This piece joins a suction cup's rubber neck to its screwed port, and air passes through it. Datum: its top face, z = 0.

- **Neck:** moulded round it, at least 36 mm outside, from -0.2 to -8 mm.
- **Port fitting:** a 22 mm hexagon seats on the datum. Its M21x1 stud is 7 mm long, with 1.5 mm of run-out at the top. A 16.2 mm nose reaches -8.1 mm, inside an O-ring 16 x 1.5 that wants a 1.2 mm gap under the stud. The nose holds a pressed-in 14 mm filter, mesh at -7.75 mm.
- **Rubber sheet support, from below:** bore 25.2 mm to -11 mm, a ring of 16.2 mm bore to -12.8 mm, then 18.4 mm.
- **Sheet:** stops at -18.4 mm, up to 1 mm nearer under load.

The fitting is tightened to 20 N m against a 10 mm hexagon key from below. Loads: 230 N upward, 364 N sideways at the sheet. Yearly need: 20,000.

Every feature but the socket and six holes is concentric, so it is turned from 6061-T6 bar, then broached and drilled. It stays bare for the bonding agent.

A 33 mm flange, 2.5 mm thick, sits inside the neck. At 230 N it loads the rubber with 230/304 = 0.8 MPa, and rubber grows through six 2.5 mm holes to key it.

The O-ring floor lies at -8.2 mm, which gives the 1.2 mm gap. Its 10.3 mm hole passes air but shuts the 14 mm filter in. A 21.5 mm counterbore takes the stud's run-out, and a relief ends the thread.

Below the barrel, a 16.2 mm spigot carries an 18 mm barb that catches the support's ring by 0.9 mm a side. Its ramp is 15°.

The key socket is 10.1 mm across flats and 7.5 mm deep. It ends on a ledge at -9 mm, so the key stops 1.25 mm short of the mesh. The wall at its corners is 2.3 mm. The end, at -16.5 mm, stays clear of the sheet.

The model, in OpenSCAD:

```openscad
// Neck insert.

$fn = 96;
eps = 0.01;

EDGE = 0.3;
STUD_D = 21;
STUD_L = 7;
RUNOUT_L = 1.5;  // of the stud's thread, under the hexagon
GLAND_H = 1.2;  // between the stud's end and the insert's floor: the O-ring is squeezed by a fifth
INSERT_D = 25;
BARREL_L = 11;
LEAD_IN = 0.8;
FLANGE_D = 33;
FLANGE_T = 2.5;
FLANGE_Z = -6;  // buried in the neck
KEY_HOLE_COUNT = 6;
KEY_HOLE_D = 2.5;
KEY_HOLE_PCD = 28.5;
COUNTERBORE_D = 21.5;  // takes the run-out of the stud's thread
RELIEF_D = 21.3;
RELIEF_W = 1.5;
SPIGOT_D = 16.2;
SPIGOT_L = 2.5;
BARB_D = 18;
BARB_L = 3;
BARB_LAND = 0.3;
RAMP_ANGLE = 15;
SOCKET_AF = 10.1;  // for an ISO 2936 key of 10
SOCKET_PILOT_D = 10.3;
SOCKET_MOUTH_D = 11.8;
SOCKET_L = 7.5;  // ends on a ledge, which stops the key short of the filter
FLOOR_Z = -STUD_L - GLAND_H;
BARB_Z = -BARREL_L - SPIGOT_L;
BARB_TIP_D = BARB_D - 2 * (BARB_L - BARB_LAND) * tan(RAMP_ANGLE);
INSERT_END_Z = BARB_Z - BARB_L;

// The insert's outside with its keying holes: the room that it takes in the neck.
module insert_blank() {
    difference() {
        rotate_extrude()
            polygon([
                [0, INSERT_END_Z], [BARB_TIP_D / 2, INSERT_END_Z],
                [BARB_D / 2, BARB_Z - BARB_LAND], [BARB_D / 2, BARB_Z],
                [SPIGOT_D / 2, BARB_Z], [SPIGOT_D / 2, -BARREL_L],
                [INSERT_D / 2 - LEAD_IN, -BARREL_L], [INSERT_D / 2, -BARREL_L + LEAD_IN],
                [INSERT_D / 2, FLANGE_Z],
                [FLANGE_D / 2 - EDGE, FLANGE_Z], [FLANGE_D / 2, FLANGE_Z + EDGE],
                [FLANGE_D / 2, FLANGE_Z + FLANGE_T - EDGE], [FLANGE_D / 2 - EDGE, FLANGE_Z + FLANGE_T],
                [INSERT_D / 2, FLANGE_Z + FLANGE_T],
                [INSERT_D / 2, 0], [0, 0]
            ]);
        for (i = [0 : KEY_HOLE_COUNT - 1])
            rotate([0, 0, i * 360 / KEY_HOLE_COUNT])
                translate([KEY_HOLE_PCD / 2, 0, FLANGE_Z - eps])
                    cylinder(h = FLANGE_T + 2 * eps, d = KEY_HOLE_D);
    }
}

difference() {
    insert_blank();

    // Counterbore, thread, thread relief, and the floor on which the O-ring seals
    rotate_extrude()
        polygon([
            [0, FLOOR_Z], [RELIEF_D / 2, FLOOR_Z], [RELIEF_D / 2, FLOOR_Z + RELIEF_W],
            [STUD_D / 2, FLOOR_Z + RELIEF_W], [STUD_D / 2, -RUNOUT_L - (COUNTERBORE_D - STUD_D) / 2],
            [COUNTERBORE_D / 2, -RUNOUT_L], [COUNTERBORE_D / 2, eps], [0, eps]
        ]);

    // Blind key socket; its pilot hole runs through as the air way
    translate([0, 0, INSERT_END_Z - eps]) {
        cylinder(h = SOCKET_L + eps, r = SOCKET_AF / 2 / cos(30), $fn = 6);
        cylinder(h = FLOOR_Z - INSERT_END_Z + 2 * eps, d = SOCKET_PILOT_D);
        // 90 degree countersink
        cylinder(h = SOCKET_MOUTH_D / 2 + eps, r1 = SOCKET_MOUTH_D / 2 + eps, r2 = 0);
    }
}
```
